Behind the turret of a bench-top robot an upright motor needs a cover, 1,000 a year. Heights are from the bench and x runs rearward from the turning axis.

With its belt fully taken up the motor reaches x = 141 up to 140 high, and its 30 mm encoder, then centred at x = 112.7, goes to 152 and has a 2 mm chamfer round its top. Two side frames have outer faces 52 mm from the middle. They run back to x = 132 up to 138 high, and then slope in to x = 112.5 at 158. Above that their back edges, at x = 112.5, have M3 threads 180 and 215 high, 48 mm each side. A sheet roof, its top 253 high, covers the frames as far as these edges. On each frame's outer face a 10 mm standoff with an M3 thread stands at x = 121, 100 high.

The green side covers end along a slanted line, height = x + 87, from 90 high up to x = 110, and then straight up to 253. The new cover must continue from that edge with an even seam. A deck below turns with it; its top is 86 high. Expect carton dust and students' hands.

At 1,000 a year a mould pays, and ABS takes knocks. The walls are 2.5 mm. The cover leaves the mould along x, so its sides have 0.6° of draft and its top and bottom are open.

The back stands at x = 149 to clear the motor, slopes in between 137 and 165 high, and then lies on the frames' back edges, where four screws hold it. The sides rest on the standoffs, which makes the cover about 129 wide. The two holes there lie across the mould's draw, so they are drilled afterwards in a jig.

The front edge follows the side covers about 0.3 mm behind them. That leaves long thin points near the skirt, so a lip turns in along the bottom of each side and stiffens it. The lips' inner edges lean 3°, because the mould's halves shut against each other there.

CAD program (CadQuery, mm):

```python
"""Rear cover."""

import math
import cadquery as cq

CLEARANCE = {3: 3.4, 4: 4.5, 5: 5.5, 8: 9}
PLATE = 8
FRAME_IN = 44
FRAME_OUT, FRAME_MID = FRAME_IN + PLATE, FRAME_IN + PLATE / 2
SKIRT = 90
ROOF = 253
BACK = 112.5
COVER_OUT = 66
COVER_WALL = 2.5
COVER_ROOT = COVER_WALL / 2  # the radius where two moulded walls meet
DIAGONAL, COVER_REAR = 87, 110  # the seam of green and black runs along z = x + DIAGONAL
TAIL_END, TAIL_SLOPE, REAR_SIDE_SCREW, REAR_SCREWS, REAR_PILLAR = 149, (137, 165), (121, 100), (180, 215), 10

REAR_DRAFT, LIP_LEAN = 0.6, 3  # the mould's halves shut along the lips' edges


def across(points, half_width):
    """A side view's polygon (x, z), extruded to half_width on both sides of the middle."""
    return cq.Workplane("XZ", origin=(0, half_width, 0)).polyline(points).close().extrude(2 * half_width)


def rear_cover_body(wall):
    """The rear cover's outside, or with wall its room, drawn on forward to x = -10. It leaves the mould along x."""
    lean, rear, (low, high) = math.tan(math.radians(REAR_DRAFT)), BACK + COVER_WALL, TAIL_SLOPE
    half = [FRAME_OUT + REAR_PILLAR + COVER_WALL - wall + (REAR_SIDE_SCREW[0] - x) * lean for x in (-10, 160)]
    drop = wall * math.tan(math.atan2(TAIL_END - rear, high - low) / 2)  # keeps the slope's wall as thick as the rest
    tail, bend = (TAIL_END - wall, low - drop), (rear - wall, high - drop)

    back = across(
        [(-10, SKIRT - 20), (tail[0], SKIRT - 20), tail, bend, (bend[0], ROOF + 20), (-10, ROOF + 20)], 70
    )
    back = back.edges(cq.selectors.NearestToPointSelector((tail[0], 0, tail[1]))).fillet(10 - wall)
    back = back.edges(cq.selectors.NearestToPointSelector((bend[0], 0, bend[1]))).fillet(8 + wall)

    plan = (
        cq.Workplane("XY")
        .polyline([(-10, -half[0]), (160, -half[1]), (160, half[1]), (-10, half[0])])
        .close()
        .extrude(300)
    )
    height = across(
        [(-10, SKIRT), (160, SKIRT + 170 * lean), (160, ROOF - 60 * lean), (-10, ROOF + 110 * lean)], 70
    )
    return (
        back.intersect(plan)
        .edges()
        .filter(lambda e: e.Center().x > 100 and abs(e.Center().y) > 55)
        .fillet(4.5 - wall)
        .intersect(height)
    )


def lip_edge(x):
    return FRAME_OUT + 0.5 + (TAIL_END - x) * math.tan(math.radians(LIP_LEAN))


def rear_cover_lip(side):
    """Turns in along the skirt toward the frame, and stiffens the cover's long side"""
    lean, ends = math.tan(math.radians(REAR_DRAFT)), []
    for x in (-10, 160):
        y, z = lip_edge(x), SKIRT + COVER_WALL + (x + 10) * lean
        points = [(x, side * y, z), (x, side * 70, z), (x, side * 70, SKIRT - 5), (x, side * y, SKIRT - 5)]
        ends.append(cq.Wire.makePolygon([cq.Vector(*p) for p in points], close=True))
    return cq.Workplane(obj=cq.Solid.makeLoft(ends, True))


def before_seam():
    """All that lies ahead of the rear cover's edge, which runs 0.3 behind the side covers and is blunt at its foot."""
    tip, seam, slant = SKIRT - DIAGONAL + 3, COVER_REAR + 0.3, DIAGONAL - 0.4
    return across([(-40, 0), (tip, 0), (tip, tip + slant), (seam, seam + slant), (seam, 300), (-40, 300)], 100)


def on_ledge(edge):
    """Whether the edge is one where the room's walls meet the top of a lip."""
    c = edge.Center()
    return c.x > 0 and c.z < SKIRT + 5 and abs(c.y) > lip_edge(c.x) + 1


def rear_cover_shell():
    """The rear cover as moulded, before its side holes are drilled."""
    room = rear_cover_body(COVER_WALL)
    for side in (-1, 1):
        room = room.cut(rear_cover_lip(side))
    room = room.edges().filter(on_ledge).fillet(COVER_ROOT)

    screws = (
        cq.Workplane("YZ", origin=(BACK + 4, 0, 0))
        .pushPoints([(side * FRAME_MID, z) for z in REAR_SCREWS for side in (-1, 1)])
        .circle(CLEARANCE[3] / 2)
        .extrude(-6)
    )
    return rear_cover_body(0).cut(room).cut(before_seam()).cut(screws)


side_screws = (
    cq.Workplane("XZ", origin=(0, COVER_OUT, 0))
    .center(*REAR_SIDE_SCREW)
    .circle(CLEARANCE[3] / 2)
    .extrude(2 * COVER_OUT)
)

result = rear_cover_shell().cut(side_screws)
```
